Design the housing of a robot vacuum's right wheel arm, which swings and holds motor, gears and axle. In mm, x runs from the pivot to the axle, z outboard from the motor's face.

- Motor: 24.4 across, on the pivot axis at z below 0, with a 6.5 spigot and two M2 threads on 17.
- The arm swings 25° in a split bearing of 28.3 bore, about z −20.3 to −18.5.
- Gears on 2 mm steel pins at x 11, 22 and 35.8 are 17.1, 16.7 and 21.2 across; their inboard faces are at z 2.6, 6.3 and 3.
- The axle, at x 51.2, has a gear 23.4 across and a bush 8 x 8. The wheel's collar, 13 in bore, turns round the bush's seat.
- A cover closes the gears at z 14.6. It holds the outboard ends of pins and axle, and its stub, 6 across, is the arm's second pivot. A 20 N spring pulls the cover, 20.5 above the pivot.
- Loads: 13 N at the tyre, 0.35 N m at the axle.
- Hair and dust; 100,000 a year.

Gear centres must hold under load while the whole housing swings, so it is moulded in PA6-GF30, which is stiffer than plain nylon. The floor is 1.8 mm thick. Stepped walls of about 1.6 mm follow the gears with 0.6 to 0.8 mm of room, which keeps the arm slim.

A sleeve reaches back over the motor and ends in a journal 28 mm across. The motor thus sits inside the pivot and needs no bracket. At the other end a boss 11.6 mm across takes the bush and fits inside the wheel's collar, where the overlap hinders hair.

The three pins stand in blind holes of 1.98 mm, with a lead-in. Pads round them end 0.15 mm short of the gears, so that the gears run on small faces. Four screw bosses hold the cover. One stands near the pivot on the upper side, at x 12.5, to take the spring's pull.

The model, in CadQuery:

```python
"""Gear case right. It is drawn as its mirror image, with y up; in the mirrored result y points down."""

import math
import cadquery as cq

DRAFT = 0.6  # degrees
SMALL_PILOT = 1.75
SMALL_BOSS = 4.6
SIDES = (1, -1)  # above and below the motor's axis
WHEEL_STAGES = [(0.5, 11, 33), (0.5, 12, 32), (0.6, 12, 34), (0.7, 12, 32)]  # module, pinion, wheel: 60.4 to 1
SHAFT_X = [sum(m * (a + b) / 2 for m, a, b in WHEEL_STAGES[:k]) for k in range(5)]  # motor, three pins and axle, along the arm
ARM_L = SHAFT_X[-1]
CASE_X = 118
CASE_FLOOR = 1.8
CASE_RIM = 14.6
CASE_WALL = 1.6
CASE_ROOMS = [10.6, 9.3, 9.1, 11.4, 12.4]  # inside radius round each shaft
CASE_SCREWS = [(22.5, -12), (38.5, -13.7), (43, 12.6), (12.5, 12.4)]  # the last takes the spring's pull
SLEEVE_R = 14
GEAR_PIN = 2
WELL_IN = 99.7


def tan(degrees):
    return math.tan(math.radians(degrees))


def post(at, d, z0, z1, draft=DRAFT):
    """A drafted round post or hole of diameter d at z0."""
    height = abs(z1 - z0)
    return cq.Solid.makeCone(d / 2, d / 2 - height * tan(draft), height, cq.Vector(*at, z0), cq.Vector(0, 0, z1 - z0))


def bores(points, d, z0, z1):
    return cq.Workplane("XY", origin=(0, 0, z0)).pushPoints(points).circle(d / 2).extrude(z1 - z0)


def lead_in(at, d, z, way, size=0.3):
    """A chamfer at the mouth of a hole that runs up (1) or down (-1) from z."""
    return post(at, d + 2 * size, z, z + way * (size + 0.1), 45)


def pilot(at, d, z0, z1):
    """A drafted hole for a thread-forming screw, of diameter d halfway down."""
    return post(at, d + abs(z1 - z0) * tan(DRAFT), z0, z1)


def group(solids):
    return cq.Workplane("XY").newObject(solids)


GEAR_PLANES = [(2.6, 5.8), (6.3, 9.8), (10.4, 14), (3.4, 9.4)]  # where the large gear of each stage lies
PINION_PLANES = [(1.9, 6.1), (5.8, 10.1), (9.8, 14.3), (3, 10.4)]
PIN_Z = (0.8, 16.8)  # the gears' pins stand in blind holes
BUSH_END = -8.2


def case_lobes(z0, z1, grow, draft):
    """The stepped outline round the five shafts, drawn at z0."""
    return [post((x, 0), 2 * (r + grow), z0, z1, draft) for x, r in zip(SHAFT_X, CASE_ROOMS)]


shoulder = WELL_IN + 0.6 - CASE_X
pads = [z - 0.15 for z in (GEAR_PLANES[0][0], GEAR_PLANES[1][0], PINION_PLANES[3][0])]  # the gears run on these
pins = [(x, 0) for x in SHAFT_X[1:4]]

# the motor's sleeve is the inboard pivot
sleeve = (
    cq.Workplane("XZ")
    .polyline([
        (0, CASE_FLOOR),
        (SLEEVE_R + 0.8, CASE_FLOOR),
        (SLEEVE_R + 0.9, 0),
        (SLEEVE_R + 0.68, shoulder),
        (SLEEVE_R, shoulder),
        (SLEEVE_R - 0.04, shoulder - 2.9),
        (SLEEVE_R - 0.4, shoulder - 3.7),
        (0, shoulder - 3.7),
    ])
    .close()
    .revolve(360, (0, 0, 0), (0, 1, 0))
)

case = (
    group(case_lobes(0, CASE_RIM, CASE_WALL, DRAFT) + [post(at, SMALL_BOSS + 0.7, 0, CASE_RIM) for at in CASE_SCREWS])
    .combine()
    .union(sleeve)
    .union(group([post((ARM_L, 0), 11.6, BUSH_END, 0, -DRAFT)]))  # carries the axle's bush, inside the wheel's hub
    .cut(group(case_lobes(CASE_RIM, CASE_FLOOR, 0, DRAFT) + [post((0, 0), 24.7, 0, -22, -DRAFT)]))
    .union(group([post(at, d, CASE_FLOOR, z) for at, d, z in zip(pins, (4.4, 4.2, 4.4), pads)]))
    .cut(bores(pins, GEAR_PIN - 0.02, PIN_Z[0], 8))
    .cut(group([lead_in(at, GEAR_PIN, z, -1) for at, z in zip(pins, pads)] + [lead_in((ARM_L, 0), 8, BUSH_END, 1, 0.4)]))
    # face of a 370 motor
    .cut(bores([(0, 0)], 6.6, 0, 3))
    .cut(bores([(0, s * 8.5) for s in SIDES], 2.2, 0, 3))
    .cut(bores([(ARM_L, 0)], 7.96, BUSH_END, BUSH_END + 8))
    .cut(group([post((ARM_L, 0), 5, -1, 3, -3)]))
    .cut(group([pilot(at, SMALL_PILOT, CASE_RIM, 5) for at in CASE_SCREWS]))
)

result = case.mirror("XZ")
```
